- Takes charging current from a station's sprung contact into a garden robot.
- Datum: the axis of its fixing screw, on the wall it is screwed to; outward is positive.
- Wall: upright plastic with one M3 pan-head screw, head 5.6 mm across. A steel sleeve in the wall, 5 mm across and flush with it, takes the screw's clamping force, so that the joint stays tight if the plastic creeps. A ring terminal behind the wall picks up the current through that screw.
- A plastic floor lies 8.3 mm below the screw's axis at the wall and runs outward, falling to 8.6 mm below it at 22 mm from the wall.
- The station's contact comes in level and slides on a surface 7.75 mm below the axis. It needs about 20 mm of length and 10 mm of width.
- 28 V, 1.3 A.
- Several dockings a day for five seasons, in rain and fertiliser dust.
- 120,000 a year.

A surface that is rubbed several times a day loses any plating, so the bare metal itself must resist rust. Stainless 304 does. Its poor conductivity hardly matters here: about 25 mm of strip 14 mm wide and 0.5 mm thick has 2.6 milliohm, and 1.3 A warms it with only 4 mW.

The shape is a plain angle from one bend. The upright leg has a 3.2 mm hole and reaches 5 mm above its centre, enough to back the screw's whole head. The level leg is 22 mm long and lies almost on the plastic floor, which supports it against the contact's spring. The gap under it grows from 0.05 mm at the wall to 0.34 mm at the tip. About 3.5 N at the tip closes it and bends the steel to some 120 MPa, while 304 yields only above 200 MPa. That is why 0.5 mm sheet is enough.

The inner bend radius is 1 mm, twice the thickness, so the steel doesn't crack. At 120,000 a year a progressive die pierces, bends and parts the plate in one pass. Tumbling then takes off the burrs that would scrape the contact.

CAD program (build123d, mm):

```python
"""Charging plate. An angle: its upright leg is screwed to the plastic wall, and the station's contact slides onto the other."""

from build123d import *

THIN = 2.4
PORT_FLOOR = 146
PLATE_Z = 157
PLATE_T = 0.5
PLATE_W = 14
PLATE_L = 22


def rod(start, end, d):
    way = Vector(end) - Vector(start)
    return Solid.make_cylinder(d / 2, way.length, Plane(start, z_dir=way))


PLATE_BEND, PLATE_UP, PLATE_HOLE = 1, 5, 3.2  # inner radius; metal above the screw
PLATE_DOWN = PLATE_Z - PORT_FLOOR - THIN - 0.35

with BuildPart() as plate:
    with BuildSketch(Plane.XZ) as side:
        Polygon((0, -PLATE_DOWN), (PLATE_L, -PLATE_DOWN), (PLATE_L, PLATE_T - PLATE_DOWN), (PLATE_T, PLATE_T - PLATE_DOWN), (PLATE_T, PLATE_UP), (0, PLATE_UP), align=None)
        corner = lambda x, z: side.vertices().sort_by_distance((x, z, 0))[0]
        fillet(corner(PLATE_T, PLATE_T - PLATE_DOWN), PLATE_BEND)
        fillet(corner(0, -PLATE_DOWN), PLATE_BEND + PLATE_T)
    extrude(amount=PLATE_W / 2, both=True)
    add(rod((-1, 0, 0), (2, 0, 0), PLATE_HOLE), mode=Mode.SUBTRACT)

result = plate.part
```
